Under the tail of a robotic mower, two of these take 3 A from a charging station. The station's sprung fingers slide in from behind and press upward; they may arrive up to 5 mm off to the side and a few millimetres too high.

Datum: the axis of an M3 screw through the flat plastic underside, with distances toward the tail positive. A plastic peg, 2.9 mm across and 1.5 mm long, stands at 9 mm. The housing ends at about 19 mm. A seal groove round the screw, 11.9 mm across, must be covered completely.

A metal battery cover begins at -8 mm and must not be touched. Its foam gasket lies against the same underside and reaches to -7 mm. The neighbouring contact's centre line is 34 mm to the side.

Rain, fertiliser and thousands of dockings. We need 40,000 a year.

The part has to conduct, stay springy and resist wet, and 40,000 a year pays for a progressive die. I take phosphor bronze strip, 0.8 mm thick, stamped, bent and nickel plated.

A width of 14 mm gives ±7 mm for a finger that comes in 5 mm off centre, and leaves 20 mm to the other contact. Even beside a hole 8.6 mm² remains, so 3 A is no load at all.

The front end stops at -6.5 mm. An end at -6 mm would cover the seal groove by only 0.05 mm, and the strip can slip 0.1 mm on its screw, so it could bare the groove's edge by 0.05 mm. The extra half millimetre covers the groove by 0.55 mm and still leaves 0.5 mm to the gasket and 1.5 mm to the cover. Two 3.2 mm holes, at 0 and 9 mm, take the screw and the peg, so the strip cannot turn.

The flat runs to 21 mm, past the end of the housing. There it bends up by 60° with an inner radius of 2 mm and an 8 mm lip. This ramp, about 8 mm high, catches a finger that arrives high and leads it under the flat.

The model, in OpenSCAD:

```openscad
// Charging contact.

$fn = 96;

contact_w = 14;
contact_t = 0.8;
contact_peg = 9;
contact_front = 6.5;  // covers the seal groove even when the strip slips on its screw
contact_flat = 21;
contact_bend = 60;
contact_r = 2;
contact_lip = 8;
contact_hole = 3.2;

eps = 0.01;

// The side view of a strip along x whose end is bent up.
module bent_strip(start, flat, angle, radius, lip, thick) {
    steps = ceil($fn * angle / 360);
    centre = [flat, radius + thick];
    along = lip * [cos(angle), sin(angle)];
    outer = [for (i = [0 : steps])
        let (a = angle * i / steps)
        centre + (radius + thick) * [sin(a), -cos(a)]];
    inner = [for (i = [steps : -1 : 0])
        let (a = angle * i / steps)
        centre + radius * [sin(a), -cos(a)]];

    polygon(concat(
        [[start, 0]],
        outer,
        [outer[steps] + along, inner[0] + along],
        inner,
        [[start, thick]]
    ));
}

difference() {
    rotate([90, 0, 0])
        linear_extrude(height = contact_w, center = true)
            bent_strip(-contact_front, contact_flat, contact_bend, contact_r, contact_lip, contact_t);

    for (x = [0, contact_peg])
        translate([x, 0, -eps])
            cylinder(d = contact_hole, h = contact_t + 2 * eps);
}
```
